The core of a small flying toy spins inside a guard on one straight axle. Heights are from the ball's mid-plane.

- Greased plastic bearings with 1.65 mm bores hold it from -39.9 to -36.0 and from 40.6 to 44.5.
- Two plastic pieces must stay fixed on it by their 1.44 mm bores: a rotor from 3.1 to 8.5, and an arm from -35.65 to -29.3.
- Blind holes behind the bearings end at -44.4 and 44.9. The core floats 0.35 mm each way and must not touch bottom.
- A side crash puts 10 N on the lower bearing, 40 mm from the rotor's mouth, and no set may remain.
- Damp hands and rooms; no plating that could flake into the bearings.
- 300,000 a year, cheap.

Bores of 1.65 and 1.44 mm call for a 1.5 mm shaft: 0.15 mm of play in the bearings and 0.06 mm of press in the two plastic pieces, which knurled crests 1.56 mm across raise to 0.12 mm.

The crash decides the material. 10 N x 40 mm = 400 N mm, and a 1.5 mm round has a section modulus of 0.33 mm³, so the stress is about 1,210 MPa. Soft stainless would take a set. I use 420, which can be hardened to about 1,400 MPa of yield and needs no plating.

It is 88 mm long, from -43.6 to 44.4. After 0.35 mm of float it still clears the blind ends, by 0.45 mm below and 0.15 mm above.

Ground wire is cut to length, pointed on a header and knurled from -34.65 to -29.3 and from 3.6 to 8.5, then hardened. The 0.2 mm chamfers start it in the press bores without shaving them.

The part in build123d (millimetres):

```python
"""Shaft, drawn plain, without its two knurls. Its lower end is at z = 0, which is 43.6 mm below the ball's mid-plane."""

from build123d import *

SHAFT_D = 1.5
SHAFT_L = 88
SHAFT_EDGE = 0.2
ON_BASE = (Align.CENTER, Align.CENTER, Align.MIN)

with BuildPart() as part:
    Cylinder(SHAFT_D / 2, SHAFT_L, align=ON_BASE)
    chamfer(part.edges().filter_by(GeomType.CIRCLE), SHAFT_EDGE)

result = part.part
```
